This is the pump cylinder of a two-speed hand pump. It screws into a valve block and guides a stepped plunger.

Datum: the block's top face, up plus.
- Block: M18 x 1 thread from −6.5 to −15.6 mm. Below it is a 16 mm pocket with its floor at −20 mm, holding an O-ring of 2 mm cord. Another O-ring lies in the top face on a 32.5 mm circle.
- Suction oil waits in a 28 mm recess, 6.5 mm deep in the top face, and must reach the large chamber.
- Plunger: 10.96 mm below, 27.94 mm above. The large step's underside moves from +12 to +34 mm; +12 is its stop.
- A stop nut, M30 x 1, seats at +51 mm and reaches 7 mm in.
- Pressure: 669 bar in the small bore, about 9 bar in the large one.
- A link passes 18.5 mm from the axis.
- 1,500 a year.

Only the small bore sees full pressure. Its thinnest wall is the nose, 15.97 mm over an 11 mm bore, where the hoop stress is about 190 MPa. That is light work for 42CrMo4. The nose fits its 16 mm pocket with 0.03 mm of play, so the pressure can't push the O-ring past it. It ends 1.6 mm above the pocket's floor and squeezes the 2 mm ring by a fifth.

The body is 36 mm across, just inside the link's path, with a 28 mm bore. Its floor at +12 mm stops the plunger. Four 4 mm holes through that floor bring up the suction oil, with 4 mm of steel between them and the small bore.

Both bores and the nut's thread are turned in one chucking, so they line up. The small bore is then honed for its seal. A 2 mm side hole vents the space above the large step.

CAD program (build123d, mm):

```python
"""Housing. Its z = 0 lies 14 mm below the block's top face, so the brief's heights are z - 14."""

from build123d import *

BOSS_H = 14
HOUSING_D = 36
HOUSING_TOP = 65
LARGE_D = 28
LARGE_L = 10
SMALL_D = 11
PLUNGER_STROKE = 22
LARGE_FLOOR = 26
HOUSING_THREAD = 18
POCKET_D = 16
POCKET_Z = -6
NOSE_Z, HOUSING_NECK = POCKET_Z + 1.6, 16.6  # the nose squeezes its ring by a fifth when the shoulder seats
NOSE_D = POCKET_D - 0.03
STOP_Z = LARGE_FLOOR + LARGE_L + PLUNGER_STROKE  # the plunger nut ends the upstroke here
STOP_THREAD = 30
STOP_CORE = 29
STOP_FLOOR, LEAD_IN, AIR_HOLE = STOP_Z - 2, 1.2, (2, 5)
HOUSING_FEED_D, HOUSING_FEEDS = 4, PolarLocations(11.5, 4, 45)
HOUSING_SPANNER, HOUSING_SPANNER_Z, HOUSING_THREAD_Z = (5, 4), 20, (0, 8)
UP = (0, 0, 1)
FRONT = (0, -1, 0)
ON_FLOOR = (Align.CENTER, Align.CENTER, Align.MIN)
CUT = Mode.SUBTRACT


def rod(d, z0, z1, mode=Mode.ADD):
    with Locations((0, 0, z0)):
        Cylinder(d / 2, z1 - z0, align=ON_FLOOR, mode=mode)


def cone(d0, d1, z0, z1, mode=Mode.ADD):
    with Locations((0, 0, z0)):
        Cone(d0 / 2, d1 / 2, z1 - z0, align=ON_FLOOR, mode=mode)


def drill(at, along, d, depth, thread=None):
    with Locations(Plane(at, z_dir=along)):
        Cylinder(d / 2, depth, align=ON_FLOOR, mode=CUT)
        if thread:
            Cylinder(thread[0] / 2, thread[2], align=ON_FLOOR, mode=CUT)


def rims(builder, *places):
    """The round edges with the given (diameter, height)."""
    return [e for e in builder.edges().filter_by(GeomType.CIRCLE)
            if any(abs(2 * e.radius - d) + abs(e.arc_center.Z - z) < 0.01 for d, z in places)]


with BuildPart() as p:
    rod(HOUSING_D, BOSS_H, HOUSING_TOP)
    rod(HOUSING_NECK, HOUSING_THREAD_Z[1], BOSS_H)
    rod(HOUSING_THREAD, *HOUSING_THREAD_Z)  # M18 x 1
    cone(NOSE_D, HOUSING_THREAD, HOUSING_THREAD_Z[0] - 1, HOUSING_THREAD_Z[0])
    rod(NOSE_D, NOSE_Z, HOUSING_THREAD_Z[0])
    chamfer(rims(p, (HOUSING_D, HOUSING_TOP)), 0.5)
    Hole(SMALL_D / 2)
    rod(LARGE_D, LARGE_FLOOR, HOUSING_TOP, CUT)
    rod(STOP_THREAD, STOP_FLOOR, HOUSING_TOP, CUT)  # M30 x 1 and its relief
    cone(LARGE_D, STOP_CORE, STOP_FLOOR - LEAD_IN, STOP_FLOOR, CUT)
    cone(SMALL_D, SMALL_D + 1.2, LARGE_FLOOR - 1.5, LARGE_FLOOR, CUT)
    for feed in HOUSING_FEEDS:
        drill(feed.position + (0, 0, BOSS_H), UP, HOUSING_FEED_D, LARGE_FLOOR - BOSS_H)
    drill((0, HOUSING_D / 2, HOUSING_SPANNER_Z), FRONT, *HOUSING_SPANNER)  # for a hook spanner
    drill((0, HOUSING_D / 2, STOP_Z - 1), FRONT, *AIR_HOLE)  # vents the room over the large stage

result = p.part
```
